This is the moving table of a small laboratory stage: it carries 5 kg and 40 N of thrust over ±8 mm, and 500 are made a year. Take the plane of the rails' top faces as z 0, with x toward the motor: two moving rails, 60 x 5.5 mm, have outer faces at y ±22 and M3 threads at y ±19.5, x ±7.5 and ±22.5, and are pushed sideways with about 70 N, while two fixed rails at y ±10 to ±15.5 also reach z 0 and mustn't touch; a nut bracket, 6 thick and 19 wide, is held at x -19 with its top at z 2 and M3 threads at y ±7. A fixed motor block and its bearing retainer, 15 wide and up to 0.5 high, stand under the table from x 2.4 to 33.1. A fixed motor barrel, 20 wide and 4 high, begins at x 33.2, a key must reach x 22.3 from above at mid-travel, and payloads use M3 at y -20 (x -30, -15, 0, 30) and y 20 (x -30, 0, 15, 30), with 3 mm dowels at (-15, -13.5) and (15, 13.5).

The table has to be light, flat and square to its rails. I mill it from 6061-T6, 65 x 45 mm and 7 mm thick over the rails: top and holes first, then the rail seats parallel to that top.

A shoulder 0.5 mm wide and 0.7 mm high hangs behind each moving rail. It takes the side push and squares the table to the travel. Over the fixed rails the underside is cut at least 0.2 mm higher, which clears them in use and still lets them rest there when the table lies on its back for assembly. Between them it is cut at least 1.2 mm higher, which clears the motor block by 0.7 mm.

The cut-out at the motor end is 22 mm wide, for the 20 mm barrel, and 15.5 mm deep, so that it uncovers x 22.3 at mid-travel. Notches 3.5 mm deep sink the rail screws' heads below the payload face. A keyway 6.1 mm wide holds the bracket square. Under its screw heads only 1.2 mm of metal remains, the price of a low table. The payload holes are sized for wire inserts, because aluminium threads wear with repeated use.

CAD program (FreeCAD, mm):

```python
"""Carriage."""

import FreeCAD as App
import Part
from FreeCAD import Vector

WIDTH, HEIGHT = 45, 25
GUIDE_Y, GUIDE_Z = 16, 15  # middle of the gap between a fixed and a moving rail; this z counts from the stage's underside
HOLE_ROW_Y = 20  # of the payload holes
EDGE_BREAK, CORNER_R, SMALL_BREAK, THREAD_MOUTH = 0.3, 0.4, 0.2, 0.1
POCKET_R = 2.75  # inside corners of the milled pockets
CLEARANCE = {2: 2.2, 2.5: 2.7, 3: 3.4}
RAIL_W = 5.5
RAIL_H = 6
RAIL_GAP = 1
RAIL_BACK = RAIL_W + RAIL_GAP / 2
RAIL_HOLE_Y, RAIL_PITCH = RAIL_BACK - 2.5, 15
RAIL_HOLES_X = [(k - 1.5) * RAIL_PITCH for k in range(4)]
CARRIAGE_L = 65
CARRIAGE_Z = GUIDE_Z + RAIL_H / 2
CARRIAGE_T = HEIGHT - CARRIAGE_Z
SHOULDER_Y, SHOULDER_H = GUIDE_Y + RAIL_BACK, 0.7  # a shoulder behind each outer rail squares the carriage to the travel and backs the preload
UNDERCUT_W, UNDERCUT_H = 32.5, 2
REST_GAP, REST_X0, REST_X1 = 0.2, -26, 12  # the inner rails lie on two rests while the carriage is on its back, and clear them in use
WEB_W, WEB_H = 21, 1.2  # between the rests
BAND_W, BAND_DEPTH = 22, 0.5
CUTOUT_L = 15.5
NOTCH_W, NOTCH_DEPTH = 6.6, 3.5
SIDE_GROOVE_Z, SIDE_GROOVE_H = 5.6, 1
SIDE_GROOVE_DEPTH = 0.8
OUTER_SCREWS = [(x, way * (GUIDE_Y + RAIL_HOLE_Y)) for way in (-1, 1) for x in RAIL_HOLES_X]
PAYLOAD_PITCH = 15
PAYLOAD_HOLES = [(way * k * PAYLOAD_PITCH, way * HOLE_ROW_Y) for way in (-1, 1) for k in (-2, 0, 1, 2)]
INSERT_D = 3.65
DOWEL_D, DOWEL_Y = 3, 13.5
DOWEL_HOLES = [(way * PAYLOAD_PITCH, way * DOWEL_Y) for way in (-1, 1)]
BRACKET_X, BRACKET_SCREW_Y = -19, 7
BRACKET_SCREWS = [(BRACKET_X, way * BRACKET_SCREW_Y) for way in (-1, 1)]
CBORE_D, CBORE_DEPTH = {2.5: 5, 3: 6.2}, {2.5: 2.7, 3: 3.3}
BRACKET_T = 6
KEYWAY_W, KEYWAY_L = BRACKET_T + 0.1, 25  # holds the nut bracket square; along it the nut centres on the screw
RIB_Y = 15


def block(length, width, height, x=0, y=0, z=0, r=0):
    """A box centred on x and y that stands on z, with its upright edges rounded to r."""
    box = Part.makeBox(length, width, height, Vector(x - length / 2, y - width / 2, z))
    if r:
        box = box.makeFillet(r, [e for e in box.Edges if e.BoundBox.ZLength > height / 2])
    return box


def notch(x, y):
    """The room for a rail screw's head, round at the screw and open to the edge."""
    r = NOTCH_W / 2
    way = 1 if y > 0 else -1
    a, b = Vector(x - r, y, CARRIAGE_T), Vector(x + r, y, CARRIAGE_T)
    c, d = Vector(x + r, way * WIDTH, CARRIAGE_T), Vector(x - r, way * WIDTH, CARRIAGE_T)
    wire = Part.Wire([
        Part.Arc(a, Vector(x, y - way * r, CARRIAGE_T), b).toShape(),
        Part.LineSegment(b, c).toShape(),
        Part.LineSegment(c, d).toShape(),
        Part.LineSegment(d, a).toShape(),
    ])
    return Part.Face(wire).extrude(Vector(0, 0, -NOTCH_DEPTH))


def plain_hole(part, points, z, d, depth, lead_in):
    """Sinks a hole with a chamfered mouth at each point, down from z."""
    for x, y in points:
        part = part.cut(Part.makeCylinder(d / 2, depth, Vector(x, y, z - depth)))
        if lead_in:
            part = part.cut(Part.makeCone(d / 2, d / 2 + lead_in, lead_in, Vector(x, y, z - lead_in)))
    return part


def counterbore(part, points, z, d, depth, lead_in):
    """Sinks the clearance hole and the head's room for a socket screw at each point, down from z."""
    part = plain_hole(part, points, z, CBORE_D[d], CBORE_DEPTH[d], lead_in)
    return plain_hole(part, points, z, CLEARANCE[d], depth, 0)


band_z = CARRIAGE_T - BAND_DEPTH
carriage = block(CARRIAGE_L, WIDTH, CARRIAGE_T + SHOULDER_H, z=-SHOULDER_H, r=CORNER_R)
carriage = carriage.cut(block(CARRIAGE_L, 2 * SHOULDER_Y, SHOULDER_H, z=-SHOULDER_H))
carriage = carriage.cut(block(2 * CUTOUT_L, BAND_W, CARRIAGE_T, x=CARRIAGE_L / 2, r=POCKET_R))
# Notches for the rail screws, open to the edge
for x, y in OUTER_SCREWS:
    carriage = carriage.cut(notch(x, y))
carriage = carriage.removeSplitter()
top_edges = [e for e in carriage.Edges if e.CenterOfMass.z > CARRIAGE_T - 0.001]
carriage = carriage.makeChamfer(EDGE_BREAK, [
    e for e in top_edges
    if abs(e.CenterOfMass.y) > RIB_Y and abs(e.CenterOfMass.x) < CARRIAGE_L / 2 - 2 * CORNER_R
])
carriage = carriage.cut(block(CARRIAGE_L, BAND_W, BAND_DEPTH, z=band_z))
# Underside: the rests, the web between them, the undercut at both ends and the bracket's keyway
carriage = carriage.cut(block(CARRIAGE_L, UNDERCUT_W, REST_GAP))
carriage = carriage.cut(block(CARRIAGE_L, WEB_W, WEB_H))
for x in (REST_X0 - CARRIAGE_L / 2, REST_X1 + CARRIAGE_L / 2):
    carriage = carriage.cut(block(CARRIAGE_L, UNDERCUT_W, UNDERCUT_H, x=x, r=POCKET_R))
carriage = carriage.cut(block(KEYWAY_W, KEYWAY_L, UNDERCUT_H, x=BRACKET_X, r=POCKET_R))
carriage = carriage.cut(block(RAIL_PITCH, 2 * SIDE_GROOVE_DEPTH, SIDE_GROOVE_H,
                              x=RAIL_PITCH, y=-WIDTH / 2, z=SIDE_GROOVE_Z - SIDE_GROOVE_H / 2))
carriage = plain_hole(carriage, OUTER_SCREWS, CARRIAGE_T - NOTCH_DEPTH, CLEARANCE[3], CARRIAGE_T, 0)
carriage = plain_hole(carriage, PAYLOAD_HOLES, CARRIAGE_T, INSERT_D, CARRIAGE_T, THREAD_MOUTH)
carriage = plain_hole(carriage, DOWEL_HOLES, CARRIAGE_T, DOWEL_D, CARRIAGE_T, SMALL_BREAK)
carriage = counterbore(carriage, BRACKET_SCREWS, band_z, 3, CARRIAGE_T, SMALL_BREAK)

result = carriage.removeSplitter()
Part.show(result)
```
